A driverless pallet truck needs a guard round its nose and lower sides. Positions are from the steering axis, the centre line and the floor.

- It closes round a floor plate at heights of 120 to 139 mm. The plate reaches 487 mm ahead and 275 mm to each side, with front corners of 122 mm radius.
- Behind, it covers two side plates with outer faces at ±275 mm, which end 223 mm behind the axis.
- Laser scanners need a clear view at heights of 68 to 92 mm, everywhere more than 185 mm ahead. A separate rail fills the space below.
- A tool up to 30 mm thick must reach a pivot on each side, 194 mm behind the axis and 166 mm high.
- Overall width at most 650 mm.
- Knocks: the 2,700 kg laden truck at 0.3 m/s, about 120 J.
- Indoors; 150 a year.

The guard has to follow the floor plate closely and leave the scanners' view open. One strip of S235 plate, 7.94 mm thick, does both. It is laser cut flat with all its openings, then rolled at the two front corners to 122 mm inside, so it lies against the floor plate's edge and the side plates and can be welded to them.

Ahead of 185 mm its lower edge is cut away up to 100 mm, 8 mm above the top of the scanners' view. The cut's rear end has an 8 mm radius, and with a cut up to only 92 mm that would hide up to 8 mm of the view's top between 185 and 193 mm ahead. Behind the cut the lower edge runs down to 30 mm above the floor. The upper edge is 222 mm high at the nose and rises in a smooth ramp to 242 mm along the sides.

A 32 mm hole in each side lets the tool through to the pivot. The band is 566 mm wide, 84 mm inside the limit. Whether 120 J leaves a dent that matters is to be tested.

CAD program (build123d, mm):

```python
"""Bumper band. x runs across, y toward the back, z up from the floor; y = 0 lies 45 mm behind the steering axis."""

from functools import cache
from build123d import *

T8 = 7.94
HALF = 275
NOSE = -540
BACK = 178
SILL = 30
BASE = 285
BAND_R, BAND_TOP, BAND_RISE, BAND_RAMP = 130, 222, 242, (-230, -120)
SLIT, SLIT_END = (68, 92), -230
SLIT_R = 8  # at the cut's rear end; the cut goes so far above the view, to keep the radius out of it
TOOL_HOLE = 32  # lets a tool through to the pivot on each side
FRAME_PIVOT = (149, 166)
X = Vector(1, 0, 0)
CUT = Mode.SUBTRACT
STANDING = (Align.CENTER, Align.CENTER, Align.MIN)


def block(x0, x1, y0, y1, z0, z1, mode=Mode.ADD, r=0, along=Axis.Z):
    """A box between these faces, with its edges along one axis rounded by r."""
    solid = Solid.make_box(abs(x1 - x0), abs(y1 - y0), abs(z1 - z0), Plane((min(x0, x1), min(y0, y1), min(z0, z1))))
    add(solid.fillet(r, solid.edges().filter_by(along)) if r else solid, mode=mode)


def boss(points, way, d, length, mode=Mode.ADD):
    with Locations(*[Plane(p, z_dir=way) for p in points]):
        Cylinder(d / 2, length, align=STANDING, mode=mode)


def drill(points, way, d, depth):
    boss(points, way, d, depth, CUT)


def outline(points, plane=Plane.XY):
    """A polygon through (u, v) or (u, v, corner radius)."""
    flat = [p[:2] for p in points]
    clockwise = sum(a[0] * b[1] - a[1] * b[0] for a, b in zip(flat, flat[1:] + flat[:1])) < 0
    with BuildSketch(plane) as sketch:
        Polygon(*(flat[::-1] if clockwise else flat), align=None)
        for u, v, r in (p for p in points if len(p) > 2 and p[2]):
            fillet(sketch.vertices().sort_by_distance((u, v, 0))[0], r)
    return sketch.sketch


def mirrored(half):
    """The whole outline from its right half, which runs from the bottom to the top."""
    return half + [(-p[0], *p[1:]) for p in reversed(half)]


def at_x(x, points):
    return [(x, y, z) for y, z in points]


def nose_outline(half, front, radius, back, z):
    return outline(mirrored([(half, front, radius), (half, back)]), Plane.XY.offset(z))


@cache
def make_bumper_band():
    with BuildPart() as part:
        extrude(nose_outline(HALF + T8, NOSE, BAND_R, BACK, SILL), BAND_RISE - SILL)
        extrude(nose_outline(HALF, NOSE + T8, BAND_R - T8, BACK, SILL), BAND_RISE - SILL, mode=CUT)
        rim = [(NOSE - 1, BAND_TOP), (BAND_RAMP[0], BAND_TOP, 150), (BAND_RAMP[1], BAND_RISE, 150), (BACK + 1, BAND_RISE), (BACK + 1, BASE), (NOSE - 1, BASE)]
        extrude(outline(rim, Plane.YZ), HALF + T8, both=True, mode=CUT)
        block(-HALF - T8, HALF + T8, NOSE - 20, SLIT_END, 0, SLIT[1] + SLIT_R, CUT, r=SLIT_R, along=Axis.X)
        drill(at_x(-HALF - T8, [FRAME_PIVOT]), X, TOOL_HOLE, 2 * (HALF + T8))
    return part.part


result = make_bumper_band()
```
